In a construction-kit carousel, this piece ends each runner of the base and also forms the streamlined tail of each small aircraft. Its 15 mm square front face joins a matching face with a central undercut groove (4.1 mm bore centred 2.2 mm deep, 3 mm mouth, in places only 2.9 mm deep), and measured from that front face, its top and both sides must accept headed pegs (4.2 mm head, 2.8 mm neck, 2.6 mm tall) on a line 7.5 mm back. In the base it stands on its top face and carries up to 7 N, while sliding keys are pushed against its front with about 30 N; it is joined and parted by hand, indoors or on a dry table, and 80,000 are needed a year.

The piece has to plug in at the front, accept pegs on three other faces and look rounded, so a quarter cylinder of 15 mm radius and 15 mm width suits it. The flat top gives a full 15 mm of standing length.

A headed peg, 4.2 mm on a 2.8 mm neck, grips the neighbour's groove by 0.1 mm. At 2.6 mm tall it also clears the shallow 2.9 mm grooves. One groove crosses the top, and one runs 10 mm down each side, stopping before it breaks through the curve. Their mouths are widened where they meet the top groove, so that a peg's head can enter.

PA6 is tough enough for repeated joining, and 80,000 a year calls for injection moulding. Three pockets from the top thin most of the solid body to walls of roughly 1.2 to 1.5 mm around the grooves, which limits sink marks. The rear pocket is only 4 mm deep, though, and below it a lump about 4.5 mm thick remains between the side grooves and the curve. The gate belongs beside this lump, to keep it packed as it cools, and the curve may still sink a little there. The mould halves open along the top groove and free the peg; one slide draws the side grooves and pockets together.

The part in CadQuery (millimetres):

```python
"""Quarter block. Quarter round below z = 0 and behind y = 0: a peg in front, a groove across the top and one down each side."""

import math

import cadquery as cq

GRID = 15
HALF = GRID / 2
EDGE = 0.3  # radius on outer edges
DRAFT = 0.5  # on deep walls, but not on grooves and pegs, which grip
GROOVE_D = 4.1
GROOVE_SINK = 2.2  # face to the groove's centre
GROOVE_MOUTH = 3
ENTRY_L, ENTRY_W = 4.6, 4.3  # where two grooves cross, the mouth is opened for a peg's head
GRIP = 0.1  # interference of a peg in a groove
PEG_D = GROOVE_D + GRIP
PEG_NECK = 2.8
PEG_HEIGHT = 2.6
LEAD_IN = 0.4
TAIL_GROOVE_L = 10
TAIL_POCKETS = [(-2.7, 12, 2.6, 11.5), (-12, 12, 2.2, 4), (-HALF, 3.6, 2.8, 9.5)]  # centre, width, length and depth
X, Y, Z = cq.Vector(1, 0, 0), cq.Vector(0, 1, 0), cq.Vector(0, 0, 1)


def across(at, along, out):
    """The plane across a groove or peg: it runs along the plane's normal, in a face that looks toward out."""
    return cq.Workplane(cq.Plane(origin=at, xDir=out.cross(along), normal=along))


def keyhole(plane, head, neck, depth):
    """Section of a groove or a peg: a round head on a neck, cut flat at that depth."""
    section = (
        cq.Sketch()
        .push([(0, -GROOVE_SINK)])
        .circle(head / 2)
        .reset()
        .push([(0, -GROOVE_SINK / 2)])
        .rect(neck, GROOVE_SINK)
        .reset()
        .push([(0, -depth - GRID / 2)])
        .rect(GRID, GRID, mode="s")
        .reset()
        .clean()
    )
    return plane.placeSketch(section)


def round_groove(at, along, out):
    return keyhole(across(at, along, out), GROOVE_D, GROOVE_MOUTH, HALF)


def rail(at, along, out):
    return keyhole(across(at, along, -out), PEG_D, PEG_NECK, PEG_HEIGHT)


def entry(at, along, out):
    """Section of the widened mouth at a groove's end."""
    depth = GROOVE_SINK + EDGE
    return across(at, along, out).center(0, -depth / 2).rect(ENTRY_W, depth)


def peg():
    """The square-headed peg, on z = 0 and pointing up; it enters a groove either way round."""
    corners = (
        cq.Workplane("XY")
        .rect(PEG_D + EDGE, PEG_D + EDGE)
        .extrude(PEG_HEIGHT)
        .edges("|Z")
        .chamfer(LEAD_IN + EDGE)
    )
    return (
        rail((0, 0, 0), X, Z)
        .extrude(PEG_D, both=True)
        .intersect(rail((0, 0, 0), Y, Z).extrude(PEG_D, both=True))
        .intersect(corners)
    )


def tail_pocket(centre, width, length):
    pocket = cq.Sketch().rect(width, length).vertices().fillet(LEAD_IN).reset()
    return cq.Workplane("XY", origin=(0, centre, 0)).placeSketch(pocket)


part = (
    cq.Workplane("YZ")
    .lineTo(-GRID, 0)
    .threePointArc((-GRID * math.sqrt(0.5), -GRID * math.sqrt(0.5)), (0, -GRID))
    .close()
    .extrude(HALF, both=True)
    .edges()
    .fillet(EDGE)
)
part = part.cut(round_groove((0, -HALF, 0), X, Z).extrude(HALF, both=True))
for out in (X, -X):
    part = part.cut(round_groove((out - Y) * HALF, -Z, out).extrude(TAIL_GROOVE_L))
    part = part.cut(entry((out - Y) * HALF, -Z, out).extrude(ENTRY_L))
for *outline, depth in TAIL_POCKETS:
    part = part.cut(tail_pocket(*outline).extrude(-depth, taper=DRAFT))
part = part.union(peg().rotate((0, 0, 0), (1, 0, 0), -90).translate((0, 0, -HALF)))

result = part
```
